Behind the left wheel of a small classroom robot, loose leads loop out past the tail and need a guard when the robot backs into a wall. Measured from the floor under the middle of the axle (x left, y rearward, z up, mm), the guard fixes to an upright frame face at x = 46 that has M4 threads at y = 56 and 72, z = 45 and 29. The tyre fills x = 51 to 76 and ends at y = 35; the leads reach back to y = 135; the controller's side is at x = 36.5, from z = 80 upward, and a USB-B socket opens in it at y = 83.3 to 95.3, z = 86.5 to 97.4, whose plug must go in past the guard. The robot weighs 665 g, reverses at up to 0.73 m/s and is 152 wide over its tyres, which the guard must not exceed. We need 20,000 a year.

The guard has to start on the frame, step outward behind the tyre and then run rearward, which suits a folded strip: a foot with the 8 mm hole grid, an arm, and a panel at x = 68, inside the tyre's outer face. It is stamped from 1.5 mm 5052-H32.

The panel toes in by 3 degrees and ends at about y = 145, some 10 mm behind the leads. It starts 19 mm above the floor. At z = 58 a crease turns the upper part inward by 29 degrees, which stiffens the panel along its length and still clears the controller. The upper part's front edge slopes, and passes just under a USB plug as big as its socket.

Arm and foot are 24 mm high, which gives the foot three rows of grid holes. A hard push on the panel can still bend them. Three slanted slots pierce the upper panel.

The model, in build123d:

```python
"""Left wing, the guard behind the left wheel.

x runs rearward along the lower panel from the end of the arm's bend, y is the height above the floor, and z points outward from the panel's inner face.
"""

import math
from build123d import *

GRID = 8
HOLE = 4.2  # passes an M4 screw
CORNER = 2
THIN = 1.5
K_FACTOR = 0.38
TYRE_D = 70
AXLE_Z = TYRE_D / 2
DECK = AXLE_Z + 22  # top of the deck
DECK_HALF = 46
FLANGE_ROWS = [DECK - 12 - GRID * k for k in range(3)]
BRACKET_HALF = 12
WING_X, WING_FOOT_Y, WING_TOE, WING_LEAN = 68, 8 * GRID, 3, 29
WING_LOW, WING_CREASE = 19, 58
WING_CHIN, WING_HEEL, WING_THROAT, WING_BACK = 5.5, 37.5, 2.2, 51.5  # lengths along the lower panel
WING_TOP = [(65.3, 22), (62.6, 39.6), (27.3, 39.6), (0.6, 19)]  # corners of the upper panel, from the crease
GILL_AT, GILL_PITCH, GILL_LONG, GILL_W, GILL_ANGLE = (32.5, 25.5), 8.7, 19, 4.2, 55


def rounded(corners):
    """A polygon through corners (x, y) or (x, y, radius)."""
    with BuildSketch() as shape:
        Polygon(*[c[:2] for c in corners], align=None)
        for x, y, *radius in corners:
            if radius:
                fillet(shape.vertices().sort_by_distance((x, y, 0))[0], radius[0])
    return shape.sketch


def grid(xs, ys):
    return [(x, y) for x in xs for y in ys]


def steps(first, last):
    return [GRID * k for k in range(first, last + 1)]


def allowance(angle, thickness, radius=None):
    return math.radians(abs(angle)) * ((radius or thickness) + K_FACTOR * thickness)


def bend(start, end, angle, thickness, radius=None):
    """A bend that begins on the line from start to end and folds what lies to its left; positive is up."""
    start, end = Vector(start), Vector(end)
    along = (end - start).normalized()
    return dict(start=start, end=end, along=along, onward=Vector(-along.Y, along.X), angle=angle, radius=radius or thickness, width=allowance(angle, thickness, radius))


def bend_zone(b, margin=0):
    first, last = b["start"] - b["along"] * margin, b["end"] + b["along"] * margin
    return Face(Wire.make_polygon([first, last, last + b["onward"] * b["width"], first + b["onward"] * b["width"]]))


def folded(blank, thickness, bends):
    """The blank, folded bend by bend from its base outward."""
    flats = blank.cut(*[bend_zone(b, 0.2) for b in bends]).faces()
    flat_at = lambda point: min(range(len(flats)), key=lambda k: flats[k].distance_to(point))
    seats, elbows = {}, []
    for b in bends:
        middle = (b["start"] + b["end"]) / 2
        seat = seats.setdefault(flat_at(middle - b["onward"] * 0.1), Location())
        centre = b["start"] + Vector(0, 0, thickness + b["radius"] if b["angle"] > 0 else -b["radius"])
        turn = Location(centre) * Location((0, 0, 0), b["along"], b["angle"]) * Location(-centre)
        seats[flat_at(middle + b["onward"] * (b["width"] + 0.1))] = seat * turn * Location(-b["onward"] * b["width"])
        rise = Vector(0, 0, thickness)
        section = Face(Wire.make_polygon([b["start"], b["end"], b["end"] + rise, b["start"] + rise]))
        elbows.append(Solid.revolve(section, abs(b["angle"]), Axis(centre, b["along"] * math.copysign(1, b["angle"]))).moved(seat))
    with BuildPart() as sheet:
        add([Solid.extrude(flats[k], (0, 0, thickness)).moved(seat) for k, seat in seats.items()] + elbows)
    return sheet.part


def blank_of(outline, holes=(), windows=()):
    """A flat blank with grid holes (x, y) or (x, y, d) and windows."""
    with BuildSketch() as blank:
        add(rounded(outline))
        for d in {h[2] if len(h) > 2 else HOLE for h in holes}:
            with Locations(*[h[:2] for h in holes if (h[2] if len(h) > 2 else HOLE) == d]):
                Circle(d / 2, mode=Mode.SUBTRACT)
        for window in windows:
            add(rounded(window), mode=Mode.SUBTRACT)
    return blank.sketch


TOP_ROW, MIDDLE_ROW, LOW_ROW = FLANGE_ROWS
OUTER_R = 2 * THIN
ARM_LOW, ARM_HIGH = MIDDLE_ROW - BRACKET_HALF, MIDDLE_ROW + BRACKET_HALF
WING_ARM_Y = WING_FOOT_Y + BRACKET_HALF  # where the foot turns outward
WING_KNEE = -allowance(90 + WING_TOE, THIN) - (WING_X - DECK_HALF - 2 * OUTER_R)
WING_SCREWS = WING_KNEE - allowance(90, THIN) - (WING_ARM_Y - WING_FOOT_Y)
WING_FOLD = WING_CREASE + allowance(WING_LEAN, THIN)
WING_OUTLINE = [(WING_SCREWS - BRACKET_HALF, ARM_LOW, CORNER), (WING_THROAT, ARM_LOW, 1), (WING_CHIN, WING_LOW, 3), (WING_HEEL, WING_LOW, 3), (WING_BACK, WING_CREASE), (WING_BACK, WING_FOLD),
                *[(x, WING_FOLD + y, 3) for x, y in WING_TOP], (WING_THROAT, WING_FOLD), (WING_THROAT, ARM_HIGH, 1), (WING_SCREWS - BRACKET_HALF, ARM_HIGH, CORNER)]
WING_HOLES = grid([WING_SCREWS + x for x in steps(-1, 1)], FLANGE_ROWS)
WING_GILLS = [(GILL_AT[0] + k * GILL_PITCH, WING_FOLD + GILL_AT[1]) for k in range(3)]
WING_BENDS = [bend((WING_THROAT, WING_CREASE), (WING_BACK, WING_CREASE), -WING_LEAN, THIN), bend((0, ARM_LOW), (0, ARM_HIGH), -90 - WING_TOE, THIN),
              bend((WING_KNEE, ARM_LOW), (WING_KNEE, ARM_HIGH), 90, THIN)]

with BuildPart() as wing:
    with BuildSketch(mode=Mode.PRIVATE) as blank:
        add(blank_of(WING_OUTLINE, WING_HOLES))
        with Locations(*WING_GILLS):
            SlotOverall(GILL_LONG, GILL_W, rotation=GILL_ANGLE, mode=Mode.SUBTRACT)
    add(folded(blank.sketch, THIN, WING_BENDS))

result = wing.part
```
